Wet dirt flies off the rubber tracks of a panel washing robot, and a cover over each track must keep it off the deck and keep hands away from the belt. Take as datum the hull's upper side edge, at the middle of its length: the belt runs from 5 to 105 mm out from the hull, its highest point is 25 mm below the datum and 247 mm toward the front, and the loop ends 322 mm in front and 308 mm behind. The hull's side offers M5 threads at 90 and 270 mm to each side of the middle, 14 mm below the edge; 600 covers a year are needed, for left and right sides.

A cover this long and plain is a job for laser and brake, with flat end walls welded in. I use 2 mm 5052, which stands the wet and bends and welds well.

The top is level with the hull's edge and reaches 124 mm out, 19 mm past the belt. Its underside is 23 mm above the belt's highest point. The cover is 660 mm long, so that its end walls stand 6 mm clear of the belt in front, and they stop the spray where the belt rounds its wheels.

A 23 mm flange lies against the hull and takes the four screws in 5.5 mm holes. It is bent before the skirt, which is deeper at its ends than the top is wide and would be in the brake's way.

A top alone would keep hands off the belt only from above: its outer side would be open, by 23 mm over the belt's highest point and by more toward the rear, and fingers could reach in to where the belt runs onto its wheel. So a skirt reaches 90 mm below the hull's edge. It hangs 5 mm outside the track's fixed side plate, which stands 109 to 117 mm out with its top 93 mm below the edge, or 77 mm at the front wheel. The gap between them is under 6 mm, too narrow for a finger. The cover has to come off before the side plate and the belt can.

Four 10 mm holes in the skirt, opposite the screws, pass their 9.5 mm heads and the key. Through a round hole of that size a finger reaches less than 20 mm by ISO 13857, and the belt is 21 mm from the nearest one. This sets the width of the top: at 122 mm, the belt would be only 19 mm away.

Short flaps at the ends would leave the belt bare below them. The welded end walls therefore reach 150 mm below the hull's edge, and so does the skirt from 270 mm off the middle outward, where the side plate ends. The hull's side ends 321 mm off the middle, 7 mm short of each wall, and a finger could reach the belt through that slot. A welded strip 18 mm wide closes it: it lies against the hull's side below the flange, 3 mm clear of the belt. The 25 mm left above the glass is needed to pass frames and clamps, so a sign on each end wall must warn of the belt there. The signs are not drawn in the model.

Both ends are alike and the screws are symmetrical. The same piece therefore fits left and right when it is turned round, and one drawing covers all 600. The corners of the cuts in skirt and flange are rounded by 4 mm, and the edges that a hand can reach, with the ground welds round the end walls, are broken by 0.3 mm. So are the rims of the four holes in the skirt, though the model shows them sharp.

The part in CadQuery (millimetres):

```python
"""Track guard."""

import math
import cadquery as cq

SKIN_T, SKIN_R = 2, 2  # sheet thickness and inside bend radius
CORNER_R = 4  # corners of the cuts in skirt and flange
GUARD_L, GUARD_W, GUARD_FLANGE, GUARD_SKIRT = 660, 124, 23, 90
GUARD_END, GUARD_SKIRT_X, GUARD_STRIP_X = 150, 270, 312  # depth of the end walls, and where the deep skirt and the strips against the hull begin
GUARD_KEY_D = 10  # holes in the skirt for the screws' heads and the key; a wider one would let a finger reach the belt
GUARD_SCREWS, GUARD_SCREW_DROP = (-270, -90, 90, 270), 14
CLEAR = {3: 3.4, 4: 4.5, 5: 5.5, 6: 6.6, 8: 9}
EDGE_BREAK = 0.3  # cut edges that a hand meets are chamfered, brushed or tumbled by this much


def close(a, b):
    return math.isclose(a, b, abs_tol=1e-4)


def track_guard_blank():
    """Origin: the top face, where it meets the deck."""
    w, t, bend = GUARD_W, SKIN_T, SKIN_R + SKIN_T
    guard = (
        cq.Workplane("XY", origin=(0, 0, -GUARD_END))
        .box(GUARD_L, w, GUARD_END, centered=(True, False, False))
        .edges("|X and >Z")
        .fillet(bend)
    )
    # hollow, but for the welded end walls; a sign on each, not drawn, must warn of the belt below it
    hollow = (
        cq.Workplane("XY", origin=(0, t, -GUARD_END))
        .box(GUARD_L - 2 * t, w - 2 * t, GUARD_END - t, centered=(True, False, False))
        .edges("|X and >Z")
        .fillet(SKIN_R)
    )
    guard = guard.cut(hollow)
    for reach, y, drop in ((GUARD_SKIRT_X, w, GUARD_SKIRT), (GUARD_STRIP_X, 0, GUARD_FLANGE)):  # skirt and flange are deep at the ends only
        guard = guard.cut(
            cq.Workplane("XY", origin=(0, y, -drop - GUARD_END))
            .box(2 * reach, w, GUARD_END, centered=(True, True, False))
        )
    guard = guard.edges("|Y").filter(lambda edge: close(edge.Length(), t)).fillet(CORNER_R)

    places = [(u, -GUARD_SCREW_DROP) for u in GUARD_SCREWS]
    screws = cq.Workplane("XZ").pushPoints(places).circle(CLEAR[5] / 2).extrude(-t)
    keys = cq.Workplane("XZ", origin=(0, w, 0)).pushPoints(places).circle(GUARD_KEY_D / 2).extrude(t)
    return guard.cut(screws).cut(keys)


def is_broken(edge):
    """The rims, and the ground welds round the end walls."""
    c = edge.Center()
    if close(abs(c.x), GUARD_L / 2):
        return True
    across_sheet = close(edge.Length(), SKIN_T)
    inside_corner = close(abs(c.x), GUARD_L / 2 - SKIN_T) and not close(c.z, -GUARD_END)
    return c.z < -GUARD_FLANGE + 1e-4 and not across_sheet and not inside_corner


result = track_guard_blank().edges().filter(is_broken).chamfer(EDGE_BREAK)
```
